A snug glove is pulled on by a tab at its mouth, on the little finger's side of the left wrist. It sits between the hand and the glove's 1 mm suede palm.

- Datum: the middle of the tab's place on the mouth's edge, x out of the glove along the forearm.
- The tab may run up to 20 mm into the glove, where it lies against the skin.
- The other hand grips it between thumb and forefinger and pulls with 40 N, about 35° from x toward the palm.
- A fingertip must get behind it while the glove is worn: 8 mm free between skin and tab where it is gripped, taking the skin as flat.
- It is bent and sweated on daily, and must not chafe.
- Ten are needed a year.

The tab must be soft against the skin and strong in one direction, so I take 1.5 mm webbing, laser cut and creased.

A flat lap, 16 × 12 mm, goes inside the glove and gives room for bar tacks. At its root the webbing has 12 × 1.5 = 18 mm², so 40 N is 2.2 N/mm².

Outside the mouth it bends away from the wrist by 28°, round an inner radius of 3 mm. The middle of the grip lies 22 mm out and is swung 35° toward the palm, so the pull runs along the tongue. That is 18 mm along the forearm, and 18 × sin 28° plus the bend's own rise gives about 9 mm over flat skin for a fingertip. A round wrist falls away under the swung grip and leaves more, but a wrist bent toward the little finger brings the forearm closer and leaves less, which is to be tested.

The tongue widens from 12 mm to a round end of 20 mm, which fills a thumb's pad and has no corners to chafe. The lap's two corners inside the glove lie against the skin, where a laser-cut edge is hard and a square corner would chafe, so they are rounded to a 3 mm radius.

The part in build123d (millimetres):

```python
"""Left pull tab."""

from build123d import *

SIDE = {"left": 1, "right": -1}
TAB_L, TAB_W, TAB_ROOT_W, TAB_T = 32, 20, 12, 1.5  # the tongue of the tab that pulls the glove on
TAB_LAP, TAB_BEND_R = 16, 3  # bar-tacked inside the palm, for a pull of 40 N
TAB_LAP_R = 3  # the lap's corners inside the glove lie against the skin
TAB_LEAN = 28
TAB_SKEW = 35


def spot(frame, x=0, y=0, z=0):
    return (frame * Pos(x, y, z)).position


def tongue(hand):
    """The pull tab's free end, in the flat: it swings toward the palm."""
    swing = -SIDE[hand] * TAB_SKEW
    with BuildSketch() as outline:
        with BuildLine():
            end = CenterArc(spot(Rot(Z=swing), TAB_L - TAB_W / 2), TAB_W / 2, swing - 90, 180)
            Polyline(end @ 1, (0, TAB_ROOT_W / 2), (0, -TAB_ROOT_W / 2), end @ 0)
        make_face()
    return outline.sketch


hand = "left"
flat = tongue(hand)
lap = TAB_LAP
width = TAB_ROOT_W
lean = TAB_LEAN

bend = Axis((0, 0, TAB_T + TAB_BEND_R), (0, -1, 0))
with BuildPart() as tab:
    Box(lap, width, TAB_T, align=(Align.MAX, Align.CENTER, Align.MIN))
    fillet(tab.edges().filter_by(Axis.Z).group_by(Axis.X)[0], TAB_LAP_R)
    revolve(tab.faces().sort_by(Axis.X)[-1], bend, lean)
    extrude(flat.face().rotate(bend, lean), amount=TAB_T)

result = tab.part
```
